This plate passes heat between two Peltier modules and a removable tube block that shakes at 1,500 rpm. Datum: centre of the modules' top faces, z up.
- Modules: 40 × 40 mm at x ±22.5. Foam round them needs the plate's underside 0.5 mm higher than their faces.
- M3 clamp screws from below at (±22.5, ±25).
- Block: flat underside; pushes sideways with 25 N, and a hand can press it with 150 N. Four magnets, 13 × 4.5 mm, at (±36, ±18), lie 0.1 mm under the contact face and pull on steel discs set 0.1 mm inside the block's underside. Two 9.95 mm pins stand at (−36, 0) and (18, 0).
- Drip tray: 2 mm roof, underside at z 9, opening 88.8 × 58.8 mm; the joint must be sealed, and the block must not touch the tray.
- Front edge: 3 mm probe, 21 mm long; M3 screws for a cut-out and an earth lead.
- 0–100 °C, damp. Room 112 × 76 mm.
- 2,000 a year.

Heat has to spread from two module faces to a whole block, so I mill the plate from 6061 aluminium, with both contact faces cut flat.

It is 90 × 60 × 12 mm. The thickness lets the magnet pockets, 4.8 mm deep from above, and the clamp threads, 7.5 mm long from below, lie side by side, and puts the top 1 mm above the tray's roof. Below, two pads of 40 × 40 mm stand 0.5 mm proud, which gives the foam its space and keeps the milled contact area to what the modules cover.

The upper 3 mm are stepped in to 88 × 58 mm. The tray's roof lies on this step in a bead of silicone, with 0.4 mm all round.

The pins are bonded 5 mm deep in 10 mm holes. The probe goes 20 mm into the front edge at z 5.5, close to the middle of the plate, and the two M3 threads lie beside it at the same height.

The part in build123d (millimetres):

```python
"""Thermal plate."""

from math import radians, tan
from build123d import *

CUT = Mode.SUBTRACT


def four(x, y):
    return [(i * x, j * y) for j in (-1, 1) for i in (-1, 1)]


PELTIER_X = 22.5
CLAMPS = four(PELTIER_X, 25)
PLATE_TAP = 7.5
PLATE, PLATE_R, PLATE_H, PEDESTAL, PEDESTAL_R, PEDESTAL_H, PEDESTAL_GAP = (90, 60), 3, 12, (85, 40), 1, 0.5, 5
PLATE_TOP = (88, 58)
PLATE_TOP_R = 2
REBATE_H = 3
MAGNETS, MAGNET_D, MAGNET_T = four(36, 18), 13, 4.5  # pot magnets, 23 N each across the 0.2 gap: friction alone holds the block at 1500 rpm
PINS = [(-36, 0), (18, 0)]
PIN_BORE = 10
PIN_IN = 5
PROBE_X, PROBE_Z, PROBE_D, PROBE_L, BOND_X = 10, 5.5, 3, 20, 30
TAP_DRILL = {3: 2.5, 4: 3.3, 5: 4.2, 6: 5}
GLUE = 0.1
POCKET = 0.3


def slab(size, r, z0, z1, draft=0, at=(0, 0), mode=Mode.ADD):
    """A rounded rectangle from z0 to z1, which narrows by the draft."""
    with BuildSketch(Plane.XY.offset(z0)) as outline:
        with Locations(at):
            RectangleRounded(*size, r) if r else Rectangle(*size)
    return extrude(outline.sketch, z1 - z0, taper=draft, mode=mode)


def pegs(places, d, z0, z1, draft=0, mode=Mode.ADD, on=Location(), d1=None):
    """Round pegs from z0 to z1, which narrow by the draft, or to d1."""
    d1 = d - 2 * abs(z1 - z0) * tan(radians(draft)) if d1 is None else d1
    axis = Plane((0, 0, z0), z_dir=(0, 0, z1 - z0))
    peg = Solid.make_cylinder(d / 2, abs(z1 - z0), axis) if d1 == d else Solid.make_cone(d / 2, d1 / 2, abs(z1 - z0), axis)
    add([on * Pos(*p) * peg for p in places], mode=mode)


def holes(places, d, z0, z1, draft=0, on=Location(), d1=None):
    pegs(places, d, z0, z1, draft, CUT, on, d1)


def drilled(places, d, z0, z1, on=Location(), point=140):
    """Blind holes that end in the drill's point."""
    holes(places, d, z0, z1, on=on)
    holes(places, d, z1, z1 + d / 2 / tan(radians(point / 2)) * (1 if z1 > z0 else -1), on=on, d1=0)


def tapped(places, m, z0, z1, on=Location()):
    """Blind threads, drilled 0.4 diameters deeper."""
    drilled(places, TAP_DRILL[m], z0, z1 + 0.4 * m * (1 if z1 > z0 else -1), on)
    holes(places, m, z0, z1, on=on)


PLATE_FRONT = Location((0, -PLATE[1] / 2, PROBE_Z), (90, 0, 0))

with BuildPart() as plate:
    slab(PLATE, PLATE_R, PEDESTAL_H, PLATE_H - REBATE_H)
    slab(PLATE_TOP, PLATE_TOP_R, PLATE_H - REBATE_H, PLATE_H)
    slab(PEDESTAL, PEDESTAL_R, 0, PEDESTAL_H)
    slab((PEDESTAL_GAP, PLATE[1]), 0, 0, PEDESTAL_H, mode=CUT)
    holes(MAGNETS, MAGNET_D + GLUE, PLATE_H - MAGNET_T - POCKET, PLATE_H)
    holes(PINS, PIN_BORE, PLATE_H - PIN_IN, PLATE_H)
    tapped(CLAMPS, 3, PEDESTAL_H, PEDESTAL_H + PLATE_TAP)
    tapped([(0, 0), (BOND_X, 0)], 3, 0, -PLATE_TAP, PLATE_FRONT)
    drilled([(PROBE_X, 0)], PROBE_D + GLUE, 0, -PROBE_L, PLATE_FRONT)

result = plate.part
```
